- Shields the upper side of a robot's shoulder motor from spatter and knocks.
- Datum: the motor's axis, which is level, and the plane of four M5 threads round it. Angles count from the front upwards.
- Threads: radial, in a cast ring of 95 mm radius, at 22.5, 67.5, 112.5 and 140 degrees. The ring's seat runs from 23 mm before that plane to 8 mm behind it, and is free from -10 to 146 degrees; past either end it rises in the cutter's 11 mm radius.
- Motor: its case begins 35 mm behind the plane and its stator ends at 143 mm; brake and encoder follow and may stay bare. The case's corners turn on a 166 mm circle.
- A block 32 mm wide stands on top of the ring, from 12 mm before the plane to 7 mm behind. Further back it overhangs, 99 mm above the axis.
- 1,500 a year.

Rolled sheet suits a shield that follows a round ring. I cut 2 mm DC01 by laser and roll it to 95 mm inside, so it lies straight on the ring and clears the motor's corners by 95 - 83 = 12 mm. Outside it reaches 97 mm, 2 mm under the overhanging block.

It starts 7 mm before the screws and ends 149 mm behind them, just past the motor's stator. Only the ring end is fastened; the curve makes the long free part stiff. The rear edge lies at 146 degrees. The front edge rises from 4 degrees at the ring to 16 at the free end.

For the block's foot there is a notch at the top, 44 mm along the curve and 16 mm deep. It leaves nearly 6 mm on either side and 2 mm behind, so guard and block do not touch.

CAD program (FreeCAD, mm):

```python
"""Shoulder guard.

The motor's axis runs along Y through X = 160, Z = 430; the plane of the four threads is Y = -20.
X points to the front, Z up, and Y from the ring back along the motor.
"""

import math
import FreeCAD as App
import Part
from FreeCAD import Vector

Y = Vector(0, 1, 0)
Z = Vector(0, 0, 1)


def polar(radius, angle, u=0, v=0):
    return u + radius * math.cos(math.radians(angle)), v + radius * math.sin(math.radians(angle))


SHOULDER_X, SHOULDER_Z = 160, 430
CLEARANCE = {3: 3.4, 4: 4.5, 5: 5.5, 6: 6.6, 8: 9, 10: 11}
RING_R = 95
GUARD_T, GUARD_FROM, GUARD_TO, GUARD_ANGLES = 2, -27, 129, (4, 16, 146)  # front edge at the ring, at the free end; rear edge
GUARD_SCREWS = [(5, App.Rotation(Y, a).multVec(Z)) for a in (67.5, 22.5, -22.5, -50)]  # size and the way the head faces


def sector(y, inner, outer, start, end, u=0, v=0):
    """Outline of a ring sector in X and Z."""
    arcs = []
    for r in (inner, outer):
        points = [polar(r, a, u, v) for a in (start, (start + end) / 2, end)]
        arcs.append([Vector(x, y, z) for x, z in points])
    return Part.Wire([
        Part.Arc(*arcs[0]).toShape(),
        Part.makeLine(arcs[0][2], arcs[1][2]),
        Part.Arc(*arcs[1]).toShape(),
        Part.makeLine(arcs[1][0], arcs[0][0]),
    ])


def rod(d, at, way, length):
    return Part.makeCylinder(d / 2, length, at, way)


def guard_edge(y):
    """The angle at which the guard's front edge lies."""
    return GUARD_ANGLES[0] + (GUARD_ANGLES[1] - GUARD_ANGLES[0]) * (y - GUARD_FROM) / (GUARD_TO - GUARD_FROM)


GUARD_NOTCH = (22, -11)  # half width and end of the gap for the zero block

stations = [GUARD_FROM + (GUARD_TO - GUARD_FROM) * k / 3 for k in range(4)]
profiles = [sector(y, RING_R, RING_R + GUARD_T, guard_edge(y), GUARD_ANGLES[2], SHOULDER_X, SHOULDER_Z) for y in stations]
guard = Part.makeLoft(profiles, True, False, False, 8)

half = math.degrees(GUARD_NOTCH[0] / RING_R)
notch = Part.Face(sector(GUARD_NOTCH[1], 80, 110, 90 - half, 90 + half, SHOULDER_X, SHOULDER_Z))
guard = guard.cut(notch.extrude(Y * -30))

center = Vector(SHOULDER_X, -20, SHOULDER_Z)
guard = guard.cut([rod(CLEARANCE[size], center + way * (RING_R + GUARD_T), way * -1, 2 * GUARD_T) for size, way in GUARD_SCREWS])

result = guard
Part.show(result)
```
